Connect a strut's sleeve to its axle boss, going round the wheel. Datum: where the strut's axis crosses the axle's line.

The sleeve is 9.5 mm steel on the strut's axis, from 34.5 to 50 mm above the datum, but its top 6 mm is taken by a collar. The boss is 9.5 mm in diameter and 9.5 mm long, on the axle's line, with its middle 15 mm to the side. Both are mild steel. The wheel is centred on the datum, 60 mm in diameter and up to 18 mm wide, and must turn freely.

Landing puts 69 N upward, 23 N to either side and 23 N of drag on the wheel's centre. The part is in full view on a scale aeroplane and gets painted. 6,000 a year.

A single bent rod is the simplest thing that goes over a tyre's shoulder. I use 6 mm mild steel, which welds to both neighbours. The worst bending is in the curve, about 1.75 N m from all three loads together, or 82 MPa; the twist from the drag brings it to 85 MPa.

The rod leaves the sleeve 62 degrees off the strut's axis, turns on a 20 mm radius and runs straight down 16 mm from the axis. The inside of the curve then clears the edge of an 18 mm wide tyre by about 1.5 mm. On the sleeve the joint covers roughly 36 to 43 mm above the axle, which stays clear of the collar.

Both ends are coped to a 9.6 mm round, so they sit on sleeve and boss with a 0.05 mm gap. That locates the rod in the weld jig and leaves an even seam for the fillet.

The part in build123d (millimetres):

```python
"""Curved leg. The origin is on the strut's axis, 115 mm above the brief's datum; z points down to the axle, x toward the boss."""

import math
from build123d import *

TUBE_D = 9.5
LEG_D = 6
LEG_OFFSET, LEG_R, LEG_TURN, LEG_STRAIGHT_AT = 16, 20, 62, 93.5
AXLE_AT, BOSS_D, BOSS_L, BOSS_X = 115, 9.5, 9.5, 15
BRAZE_GAP = 0.05
UP = (Align.CENTER, Align.CENTER, Align.MIN)
LEG_ROOT = Vector(LEG_OFFSET - LEG_R * (1 - math.cos(math.radians(LEG_TURN))), 0, LEG_STRAIGHT_AT - LEG_R * math.sin(math.radians(LEG_TURN)))
LEG_HEADING = Vector(0, 0, 1).rotate(Axis.Y, LEG_TURN)
LEG_STUB, LEG_END_AT = 4, AXLE_AT - 3  # the rod's ends, which are coped away


def leg_rod():
    """The bent rod before its ends are coped."""
    start = LEG_ROOT - LEG_HEADING * LEG_STUB
    with BuildPart() as rod:
        with BuildLine() as path:
            Line(start, LEG_ROOT)
            bend = TangentArc(LEG_ROOT, (LEG_OFFSET, 0, LEG_STRAIGHT_AT), tangent=LEG_HEADING)
            Line(bend @ 1, (LEG_OFFSET, 0, LEG_END_AT))
        with BuildSketch(Plane(start, x_dir=(0, 1, 0), z_dir=LEG_HEADING)):
            Circle(LEG_D / 2)
        sweep(path=path.line)
    return rod.part


with BuildPart() as leg:
    add(leg_rod())
    Cylinder(TUBE_D / 2 + BRAZE_GAP, AXLE_AT, align=UP, mode=Mode.SUBTRACT)  # coped to the sleeve
    with Locations((BOSS_X, 0, AXLE_AT)):
        Cylinder(BOSS_D / 2 + BRAZE_GAP, 2 * BOSS_L, rotation=(0, 90, 0), mode=Mode.SUBTRACT)  # and to the boss

result = leg.part
```
